We need a seal between a rover's plastic hull and its lid, against dust and splashed water. The lid comes off for service and must close again on the same seal.

Take the hull's centre as datum. The lid's underside has a groove 3.6 mm wide and 1.8 mm deep. Its middle line is a rectangle of 386.3 × 141.1 mm with 2.75 mm corners. The hull's flat rim lies under the groove; it is 2.8 mm thick along the sides and 3.2 mm at the ends.

Eight M4 screws hold the lid, at x ±45 and ±152, y ±80.5. The ends reach 42 mm past the last screws, and there the lid may lift by 0.4 mm. The lid is plastic, so keep the closing force low. 300 a year.

The lid's lifting ends decide this part: the seal must still be squeezed where the gap grows from 1.8 to 2.2 mm. I make it 3 mm thick, which gives 40 per cent squeeze by the screws and 27 per cent at the ends.

Solid rubber can't do that. A 3 × 3 mm section has 9 mm² and the groove only 6.5 mm², and solid rubber hardly changes its volume. Closed-cell foam does, stays soft enough for a plastic lid, and soaks up no water.

The ring is 3 mm wide, which leaves 0.3 mm on each side in the groove. It follows the groove's middle line and measures 389.3 × 144.1 mm outside. A steel-rule die cuts it from sheet in one piece, so there is no joint to leak.

With 0.3 mm of play on each side, a loose ring would drop out of the groove when the lid is lifted, and might be pinched when the lid closes again. So I order the foam with a self-adhesive back over its full 3 mm width, and the ring is stuck to the groove's floor, wiped clean first. Its other face is plain, so it comes off the rim with the lid and closes on it again.

CAD program (CadQuery, mm):

```python
"""Lid gasket. Closed-cell foam: soft, and squeezed far enough to follow the lid's ends, which overhang the screws.

x and y run from the hull's centre; z = 0 is the gasket's underside, which lies on the rim, 52 mm above that centre.
Its top is self-adhesive and sticks to the floor of the lid's groove."""

import cadquery as cq

FRAME_AT = 73
FRAME_HALF = 194.5
GASKET_GAP = 1.3
TUB_AT = FRAME_AT - GASKET_GAP
WALL = 3.2
RIM_WALL = 2.8
LID_GROOVE = 3.6
LID_GASKET = 3
LID_GASKET_THICK = 3
LIP_PLAY = 0.15


def oblong(size, radius, thick):
    return cq.Workplane("XY").rect(*size).extrude(thick).edges("|Z").fillet(radius)


def rim_line(grow, thick):
    """The middle line of the lid's groove over the tub's rim, grown outward."""
    grow += (LID_GROOVE - RIM_WALL) / 2 - LIP_PLAY
    return oblong((2 * (FRAME_HALF + grow) - WALL, 2 * (TUB_AT + grow) - RIM_WALL), 2.5 + grow, thick)


result = rim_line(LID_GASKET / 2, LID_GASKET_THICK).cut(rim_line(-LID_GASKET / 2, LID_GASKET_THICK))
```
